Under the nose of a small robot, a 12 mm steel ball rolls freely and must stay captive when the robot is lifted. Heights are from the floor, with the ball's centre at 6 mm. The ball runs under a plug whose 13.3 mm head lies between 14 and 17 mm; a 13.3 mm ring on the robot's underside, which is at 20.9 mm, bears on that head and takes the vertical load of up to 6 N. Two 4.6 mm bosses, 12 mm to either side of the ball, reach down to 16.9 mm and are bored for 2 mm screws. The holder takes side pushes of about 2 N at 2 mm floor edges, in dust and without grease. 2,000 a year.

The ball slides dry against this part, so I mould it in acetal. The cup's bore is 12.4 mm, and its spherical lower end closes to about 10.9 mm at the lip, so the ball goes in from above and can't fall out below. The lip is 3 mm off the floor and clears a 2 mm edge.

Above the ball the bore widens to receive the plug loosely. The robot's ring presses on the plug, so the vertical load bypasses the cup, whose upper wall can be as thin as about 1.2 mm.

Two ears have sockets 4 mm deep that slip over the bosses. The bosses take the side push, and the screws only clamp the 1.5 mm socket floors. A thin plate joins the cup to two cheeks, 3 mm thick, that run forward to 25.3 mm ahead of the ball. The cup, lip included, and the sockets all open upward, so one core forms them.

The part in build123d (millimetres):

```python
"""Caster holder. Cup for the front ball, with two cheeks that run out under the nose; z = 0 is the floor."""

import math
from build123d import *

DRAFT = 1.0
FINE_DRAFT = 0.5
BOSS_D = 4.6
CLEAR_D = 2.3
NOSE_FLOOR_Z = 20.9
BALL_D, CASTER_X, CASTER_H = 12.0, 33.5, NOSE_FLOOR_Z
CUP_D, CUP_BORE_D, CUP_LIP_Z = 15.8, 12.4, 3.0
CASTER_SCREW_Y, CASTER_BOSS_L, CASTER_PLATE_T = 12.0, 4.0, 1.5
CHEEK_Y, CHEEK_T, CHEEK_X, CHEEK_Z = 4.8, 3.0, 58.8, 14.0
SEAT_D = 13.3
SEAT_HEAD_H = 3.0
ARM_Z = 17.0
ARM_T = 2.8
BASE = (Align.CENTER, Align.CENTER, Align.MIN)
CUT = Mode.SUBTRACT


def lean(height, angle=DRAFT):
    """How far a drafted wall leans over a height."""
    return abs(height) * math.tan(math.radians(angle))


def prism(outline, z0, z1, taper=DRAFT, mode=Mode.ADD):
    """Extrudes an outline from z0 to z1; it narrows on the way by its draft."""
    faces = [face if face.normal_at().Z > 0 else -face for face in outline.faces()]
    solid = extrude(Sketch(faces), amount=abs(z1 - z0), taper=taper, mode=Mode.PRIVATE)
    add((solid if z1 > z0 else solid.mirror(Plane.XY)).moved(Pos(0, 0, z0)), mode=mode)


def pegs(places, d, z0, z1, taper=FINE_DRAFT, mode=Mode.ADD):
    """Round bosses or holes, d across at z0, that narrow towards z1."""
    with Locations(*[Location((x, y, z0), (0 if z1 > z0 else 180, 0, 0)) for x, y in places]):
        if taper:
            Cone(d / 2, d / 2 - lean(z1 - z0, taper), abs(z1 - z0), align=BASE, mode=mode)
        else:
            Cylinder(d / 2, abs(z1 - z0), align=BASE, mode=mode)


def holes(places, d, z0, z1):
    pegs(places, d, z0, z1, 0, CUT)


def pads(places, length, width, radius=0.0):
    """Rectangles with round corners."""
    with BuildSketch() as outline:
        with Locations(*places):
            RectangleRounded(length, width, radius) if radius else Rectangle(length, width)
    return outline.sketch


def polygon(corners, plane=Plane.XY, inset=0.0):
    """A closed outline through corners (u, v) or (u, v, radius)."""
    with BuildSketch(plane) as outline:
        with BuildLine():
            Polyline(*[c[:2] for c in corners], close=True)
        make_face()
        for u, v, radius in (c for c in corners if len(c) == 3):
            fillet(outline.vertices().sort_by_distance((u, v, 0))[0], radius)
        if inset:
            offset(amount=-inset, kind=Kind.INTERSECTION)
    return outline.sketch


def turned(corners, mode=Mode.ADD):
    """Revolves a section of corners (r, z) about z."""
    revolve(polygon(corners, Plane.XZ), Axis.Z, mode=mode)


def caster_screws(x):
    return [(x, s * CASTER_SCREW_Y) for s in (-1, 1)]


def cup_outside(top):
    turned([(0, top), (CUP_D / 2 + 0.2, top), (CUP_D / 2, BALL_D / 2 + 1, 4), (BALL_D / 2 + 0.3, CUP_LIP_Z), (0, CUP_LIP_Z)])


def cup_inside(top, d):
    """The ball's room, whose lip keeps it captive, and a taper of d for the seat's head."""
    r, shoulder = CUP_BORE_D / 2, ARM_Z - SEAT_HEAD_H
    turned([(0, BALL_D / 2), (r, BALL_D / 2), (r + 0.1, shoulder), (d / 2 - lean(SEAT_HEAD_H), shoulder), (d / 2, ARM_Z), (d / 2 + lean(top + ARM_T - ARM_Z), top + ARM_T), (0, top + ARM_T)], CUT)
    with Locations((0, 0, BALL_D / 2)):
        Sphere(r, mode=CUT)


plate, socket = CASTER_H - CASTER_PLATE_T, CASTER_H - CASTER_BOSS_L
ears, reach = caster_screws(0), CHEEK_X - CASTER_X
with BuildPart() as holder:
    cup_outside(CASTER_H)
    prism(pads([(0, 0)], 6, 2 * CASTER_SCREW_Y), CASTER_H, plate, 0)
    prism(pads([(9, 0)], 18, 2 * CHEEK_Y), CASTER_H, plate, 0)
    pegs(ears, BOSS_D + 2.8, CASTER_H, socket - CASTER_PLATE_T, DRAFT)
    prism(pads([(0, 0)], 5.4, 2 * CASTER_SCREW_Y), CASTER_H, socket - CASTER_PLATE_T)
    for s in (-1, 1):
        with BuildPart():
            prism(pads([(reach / 2 + 1, s * CHEEK_Y)], reach - 2, CHEEK_T, 0.6), CASTER_H, CHEEK_Z)
    cup_inside(CASTER_H, SEAT_D + 0.1)
    pegs([(0, 0)], SEAT_D + 0.4, CASTER_H, ARM_Z - SEAT_HEAD_H - 0.2, DRAFT, CUT)
    pegs(ears, BOSS_D + 0.2, CASTER_H, socket, mode=CUT)
    holes(ears, CLEAR_D, socket - CASTER_PLATE_T, socket)

result = holder.part
```
